This is the upper deck of a six-rotor drone. Datum: its centre, nose toward -Y, arms every 60 degrees from +X.

- Below, at each arm: a 38 mm wide socket with M3 threads at radius 168 ± 13.5, 14.5 either side. A further screw at radius 168 must stay reachable.
- Six M3 posts at radius 83, midway between arms.
- Controller posts: M3, 60 mm square. Its USB socket is at (-10.5, -29).
- Battery inlets, 15.5 x 8.1 with one end chamfered, at x -70, -40 and 70, y 113.5; M2.5 screws 20.3 apart.
- Transmitter: M2, 20 mm square about (28, 135.5).
- M2.5 fittings at (±14.5, -148.5), (-24, 147) and (-17, 147).
- A push-in rubber bumper with a 3 mm waist, at (43.25, 150.75).

On top, a 65 x 175 mm pod presses with 148 N under three 30 mm straps. Packs of 155 x 73 mm lie on either side. Nothing may stick up under them. Blades sweep outside radius 279. Outdoor use; 600 a year.

The pod and packs need a flat seat, so every M3 screw is countersunk. The countersink goes 1.66 mm deep, which settles 2 mm sheet: a 0.34 mm land remains. I use 6061-T6, drilled and routed, then anodised for outdoor use. Routing needs no die at 600 a year.

The outline is a hexagon, 307 mm across its sides. Its corners run out into 40 mm wide tips that cover the sockets, through 42 mm radii instead of sharp inside corners.

Six slots, 33 x 6 mm, stand at x = ±40.5 and leave a 75 mm bay for the pod. One more on each side at x = ±120 leaves 73.5 mm for a pack. Slot edges are broken 0.3 mm on both faces so that they don't cut the straps.

Openings of 20 mm reach the socket screws, and a 14 mm window reaches the USB socket. The inlet openings have one chamfered end, so an inlet can't be fitted reversed.

Beside each arm, at radius 162 and 168, are two 2.5 mm holes for a cable tie, both 21.5 mm off the arm's line. The socket below reaches 19 mm, so each hole clears it by 1.25 mm. A hole 15.5 mm off the line would end 2.25 mm inside the socket's edge and be closed by it, and a tie couldn't pass through the pair.

The part in CadQuery (millimetres):

```python
"""Top plate."""

import math
import cadquery as cq

ARMS = [240, 180, 120, 60, 0, 300]  # rotors 1 to 6, clockwise from the nose
PLATE_T = 2
CLEAR = {2: 2.4, 2.5: 2.9, 3: 3.4, 4: 4.5}
SINK_D = 6.72
SIDE_R, TIP_R, TIP_W, SCALLOP_R, TIP_FILLET = 153.5, 190, 40, 42, 1.5
EDGE_BREAK = 0.3  # wherever a hand, strap or lead meets a cut edge
ROOT_R, ACCESS_D = 168, 20
SOCKET_SCREW_X, SOCKET_SCREW_Y = 13.5, 14.5
TIE_D, TIE_RS, TIE_Y = 2.5, (162, 168), -21.5  # clear of the socket below, which reaches 19 mm
SIDE_HOLE_R, SIDE_HOLE_PITCH, SIDE_HOLE_ANGLES = 150, 22, (30, 150)
STANDOFF_R = 83
STRAP_W, STRAP_L, STRAP_FILLET = 6, 33, 1.6
STRAP_X, STRAP_OUTER_X, STRAP_PITCH = 40.5, 120, 58.5
STACK_PITCH, STACK_D = 30.5, 3  # 30.5 mm board standard
WINDOW, WINDOW_AT = 14, (-10.5, -29)
FC_PITCH = 60
XT60_L = 15.5
XT60_W = 8.1
XT60_CHAMFER = 2.7
INLET_XS, INLET_Y, INLET_SCREW_PITCH = (-70, -40, 70), 113.5, 20.3
INLET_PLAY = 0.2
INLET_CORNER = 1.1  # of the opening in the plate
HOLDER_SCREW_X = 14.5
HOLDER_SCREW_Y = -148.5
VTX_AT = (28, 135.5)
VTX_PITCH = 20
STUB_AT = (VTX_AT[0] + STACK_PITCH / 2, VTX_AT[1] + STACK_PITCH / 2)
MAST_SCREWS = [(-24, 147), (-17, 147)]


def turned(angle, x, y=0):
    c, s = math.cos(math.radians(angle)), math.sin(math.radians(angle))
    return (x * c - y * s, x * s + y * c)


def square(pitch, centre=(0, 0)):
    return [(centre[0] + i * pitch / 2, centre[1] + j * pitch / 2) for i in (-1, 1) for j in (-1, 1)]


def round_arms(points):
    return [turned(a, *p) for a in ARMS for p in points]


SOCKET_HOLES = [(i * SOCKET_SCREW_X, j * SOCKET_SCREW_Y) for i in (-1, 1) for j in (-1, 1)]
STANDOFFS = [turned(a + 30, STANDOFF_R) for a in ARMS]
FRAME_SCREWS = round_arms([(ROOT_R + x, y) for x, y in SOCKET_HOLES]) + STANDOFFS
ACCESS_HOLES = round_arms([(ROOT_R, 0)])
TIE_HOLES = round_arms([(r, TIE_Y) for r in TIE_RS]) + [turned(a, SIDE_HOLE_R, s * SIDE_HOLE_PITCH / 2) for a in SIDE_HOLE_ANGLES for s in (-1, 1)]
STRAP_SLOTS = [(s * STRAP_X, k * STRAP_PITCH) for s in (-1, 1) for k in (-1, 0, 1)] + [(s * STRAP_OUTER_X, 0) for s in (-1, 1)]
FC_HOLES = square(FC_PITCH)
VTX_HOLES = square(VTX_PITCH, VTX_AT)
STACK_HOLES = square(STACK_PITCH) + square(STACK_PITCH, VTX_AT)
SPARE_HOLES = [p for p in STACK_HOLES if p != STUB_AT]  # the bumper's barb needs a square edge
INLETS = [(x, INLET_Y) for x in INLET_XS]
HOLDER_SCREWS = [(s * HOLDER_SCREW_X, HOLDER_SCREW_Y) for s in (-1, 1)]
FITTING_SCREWS = [(x + s * INLET_SCREW_PITCH / 2, y) for x, y in INLETS for s in (-1, 1)] + HOLDER_SCREWS + MAST_SCREWS


def plate_outline():
    """A hexagon whose corners run out into six flat tips through concave arcs."""
    centre_y = TIP_W / 2 + SCALLOP_R
    centre_x = (SIDE_R + SCALLOP_R - centre_y * math.sin(math.radians(30))) / math.cos(math.radians(30))
    reach = turned(30, SCALLOP_R)
    foot = (centre_x - reach[0], centre_y - reach[1])
    tip = (TIP_R, centre_y - math.sqrt(SCALLOP_R**2 - (TIP_R - centre_x) ** 2))
    outline = cq.Workplane("XY").moveTo(foot[0], -foot[1])
    for a in range(0, 360, 60):
        outline = (
            outline.radiusArc(turned(a, tip[0], -tip[1]), SCALLOP_R)
            .lineTo(*turned(a, *tip))
            .radiusArc(turned(a, *foot), SCALLOP_R)
        )
        if a < 300:
            outline = outline.lineTo(*turned(a + 60, foot[0], -foot[1]))
    return outline.close()


def inlet_opening():
    """The shell's section, grown all round; the minus pole lies toward +X."""
    return (
        cq.Workplane("XY")
        .box(XT60_L + 2 * INLET_PLAY, XT60_W + 2 * INLET_PLAY, PLATE_T, centered=(True, True, False))
        .edges("|Z and >X")
        .chamfer(XT60_CHAMFER + INLET_PLAY * (2 - math.sqrt(2)))
        .edges("|Z")
        .fillet(INLET_CORNER)
    )


strap_slots = (
    cq.Workplane("XY")
    .pushPoints(STRAP_SLOTS)
    .rect(STRAP_W, STRAP_L)
    .extrude(PLATE_T)
    .edges("|Z")
    .fillet(STRAP_FILLET)
)
window = (
    cq.Workplane("XY")
    .center(*WINDOW_AT)
    .rect(WINDOW, WINDOW)
    .extrude(PLATE_T)
    .edges("|Z")
    .fillet(STRAP_FILLET)
)
opening = inlet_opening().val()
inlets = cq.Workplane("XY").pushPoints(INLETS).eachpoint(lambda loc: opening.moved(loc))

plate = (
    plate_outline()
    .extrude(PLATE_T)
    .edges("|Z")
    .filter(lambda e: math.hypot(e.Center().x, e.Center().y) > TIP_R)
    .fillet(TIP_FILLET)
    .cut(strap_slots)
    .cut(window)
    .faces(">Z")
    .workplane(origin=(0, 0, 0))
    .pushPoints(ACCESS_HOLES)
    .hole(ACCESS_D)
    .pushPoints(TIE_HOLES)
    .hole(TIE_D)
    .pushPoints(SPARE_HOLES)
    .hole(STACK_D)
    .faces("|Z")
    .edges()
    .chamfer(EDGE_BREAK)
)

plate = (
    plate.cut(inlets)
    .faces(">Z")
    .workplane(origin=(0, 0, 0))
    .pushPoints([STUB_AT])
    .hole(STACK_D)
    .pushPoints(VTX_HOLES)
    .hole(CLEAR[2])
    .pushPoints(FITTING_SCREWS)
    .hole(CLEAR[2.5])
    .pushPoints(FRAME_SCREWS + FC_HOLES)
    .cskHole(CLEAR[3], SINK_D, 90)
)

result = plate
```
